- Carries two backup cells and a circuit board inside a robot's connector box, and earths the cable screens.
- It hangs from the inside of the upright connector plate. Datum: that face, at mid-height.
- Two M5 screws come through the plate, 40 mm above and below the datum, with their heads outside. Seen from there, they are 8 mm to the right of the plate's middle.
- A connector sits in the plate on each side of the tray's foot. Their openings are 41 mm apart, evenly about the plate's middle, and their backs reach 8 mm into the box.
- It goes in with the plate, through an opening 132 mm high. There is 160 mm of depth.
- Board: 60 × 100 mm, M3 fixings on 50 × 90 mm, held 7 mm off.
- Cells: 18.5 mm in diameter, 50.5 long, held by clips whose M5 screw is 17.25 mm from the cell's axis. Each must come out alone.
- One M4 earth connection.
- Light load, but lorry transport.
- 1,000 a year.

Cells and board should be fitted outside the box and slid in with the plate, so the tray is an upright sheet fixed at one end only. A single bend in 3 mm sheet makes it: a leg of 146 × 116 mm and a foot 25 mm high. That leaves 8 mm above and below in the 132 mm opening.

The cells lie one above the other next to the plate, with their axes 28 mm apart. Their clip holes are 38 mm out and 31.25 mm from the middle, on the outer sides, so either clip opens alone. The board follows, centred at 112 mm, and the earth hole sits between them at 76 mm.

Nuts, posts and stud are pressed into plain holes, so nothing has to be held from behind while a screw is turned. The foot's holes are 16 mm up, well clear of the bend. Mild steel suits both bending and pressed-in parts, and its zinc plating conducts for the earth.

The part in CadQuery (millimetres):

```python
"""Battery tray, drawn lying down: in the robot, Y points up. X = 0 is the connector plate's inside face and Y = 0 its mid-height. Cells and board go on the underside."""

import math
import cadquery as cq

BOARD_HOLES = (25, 45)
BOARD_AT = 112
STANDOFF = (4.2, 10)
CELL, CELLS_AT = (18.5, 50.5), ((38, -14), (38, 14))  # ER18505
TRAY_SIZE = (146, 116)
EARTH_AT = (76, 48)


def corners(x, y, middle=0.0):
    return tuple((middle + i * x, j * y) for i, j in ((1, 1), (-1, 1), (-1, -1), (1, -1)))


TRAY_FACE, TRAY_FOOT, CLINCH_HOLE = 8, 16, 6.4
TRAY_SCREWS = ((TRAY_FACE - TRAY_FOOT, 40), (TRAY_FACE - TRAY_FOOT, -40))


def clip_reach(d):
    """From the middle of a P-clip's loop to its screw."""
    return d / 2 + 8


CLIP_SCREWS = tuple((x, y + math.copysign(clip_reach(CELL[0]), y)) for x, y in CELLS_AT)
BOARD_POSTS = corners(*BOARD_HOLES, BOARD_AT)

# A sheet with one bend: the leg lies along X, the foot stands up at X = 0.
thick = 3  # also the bend's inner radius
bend = 2 * thick
half = TRAY_SIZE[1] / 2
foot = TRAY_FOOT + 9
foot_holes = (CLINCH_HOLE, tuple((y, TRAY_FOOT) for _, y in TRAY_SCREWS))  # diameter, and places (across, height)
leg_holes = ((CLINCH_HOLE, CLIP_SCREWS), (STANDOFF[0], BOARD_POSTS), (4, (EARTH_AT,)))

sheet = (
    cq.Workplane("XZ")
    .moveTo(0, foot)
    .lineTo(thick, foot)
    .lineTo(thick, bend)
    .tangentArcPoint((bend, thick), relative=False)
    .lineTo(TRAY_SIZE[0], thick)
    .lineTo(TRAY_SIZE[0], 0)
    .lineTo(bend, 0)
    .tangentArcPoint((0, bend), relative=False)
    .close()
    .extrude(half, both=True)
    .edges("|Z and >X")
    .fillet(1.5)
)

for d, places in leg_holes:
    sheet = sheet.cut(cq.Workplane("XY").pushPoints(places).circle(d / 2).extrude(thick))

d, places = foot_holes
sheet = sheet.cut(cq.Workplane("YZ").pushPoints(places).circle(d / 2).extrude(thick))

result = sheet
```
